A picking robot carries its goods in an open bin that people lift off by hand. This is the wall at the bin's front and at its rear.

From the middle of the wall's lower edge:
- Corner posts, 12 mm square and 328 mm high, stand with their middles 241 mm to each side. Each has M4 threads facing the wall, 95 and 239 mm up.
- The side walls' inner faces lie 247 mm to each side, and this wall fits between them.
- The bin's floor lies under the lower edge.
- The contents must be visible from outside, but nothing thicker than 10 mm may fall out.
- In a hard stop a 12.5 kg item pushes on it with 25 N.
- Hands touch every edge.

Indoors; 60 a year.

The wall is a flat sheet screwed to two posts, so laser cutting makes it in one step. 5052-H32 at 3 mm is light and doesn't rust where the paint gets scratched.

It is 493.6 mm wide, 0.2 mm short of each side wall, and 328 mm high, level with the posts. Four 4.5 mm holes take the M4 screws.

Six upright slots show the contents. They are 10 mm wide, to hold back anything thicker, and stand 74 mm apart, from 48 to 310 mm up. The bands left below and above them, 48 and 18 mm high, hold the wall together. With 25 N in the middle, the slots nearest to it see a bending moment of 12.5 x 204 = 2,550 N mm. The two bands' section modulus is 66 x 3² / 6 = 99 mm³, so the stress is 26 MPa, far below what the alloy bears.

The outline and the slots are chamfered by 0.3 mm on both faces before painting, so no sharp edge meets a hand.

CAD program (FreeCAD, mm):

```python
"""Bin end."""

import FreeCAD as App
import Part
from FreeCAD import Vector

BIN_W = 500
BIN_H = 328
BIN_T = 3
BIN_POST = 12
BIN_END_SCREWS = (95, 239)
SLOT_W = 10
SLOT_PITCH = 74
END_SLOTS = (48, 310)
EDGE_BREAK = 0.3  # on the cut edges that a hand meets
UP = Vector(0, 0, 1)


def oblong(x0, x1, y0, y1, r):
    """A rectangular face with corners of radius r."""
    centres = ((x1 - r, y1 - r), (x0 + r, y1 - r), (x0 + r, y0 + r), (x1 - r, y0 + r))
    arcs = [Part.makeCircle(r, Vector(x, y, 0), UP, 90 * k, 90 * (k + 1)) for k, (x, y) in enumerate(centres)]
    edges = []
    for k, arc in enumerate(arcs):
        following = arcs[(k + 1) % 4]
        edges += [arc, Part.makeLine(arc.valueAt(arc.LastParameter), following.valueAt(following.FirstParameter))]
    return Part.Face(Part.Wire(edges))


outline = oblong(BIN_T + 0.2 - BIN_W / 2, BIN_W / 2 - BIN_T - 0.2, 0, BIN_H, 1)
piece = outline.extrude(UP * BIN_T)

low, high = END_SLOTS
slots = []
for k in range(6):
    x = (k - 2.5) * SLOT_PITCH
    slot = oblong(x - SLOT_W / 2, x + SLOT_W / 2, low, high, SLOT_W / 2 - 0.1)
    slots.append(slot.extrude(UP * BIN_T))
piece = piece.cut(slots)

# The rims of the outline and of the slots, on both faces; the screw holes stay sharp
rims = [e for e in piece.Edges if abs(e.CenterOfMass.z - BIN_T / 2) > BIN_T / 4]
piece = piece.makeChamfer(EDGE_BREAK, rims)

screw_x = BIN_W / 2 - BIN_T - BIN_POST / 2
screws = [
    Part.makeCylinder(4.5 / 2, BIN_T + 2, Vector(side * screw_x, z, -1))
    for side in (-1, 1)
    for z in BIN_END_SCREWS
]
result = piece.cut(screws)
Part.show(result)
```
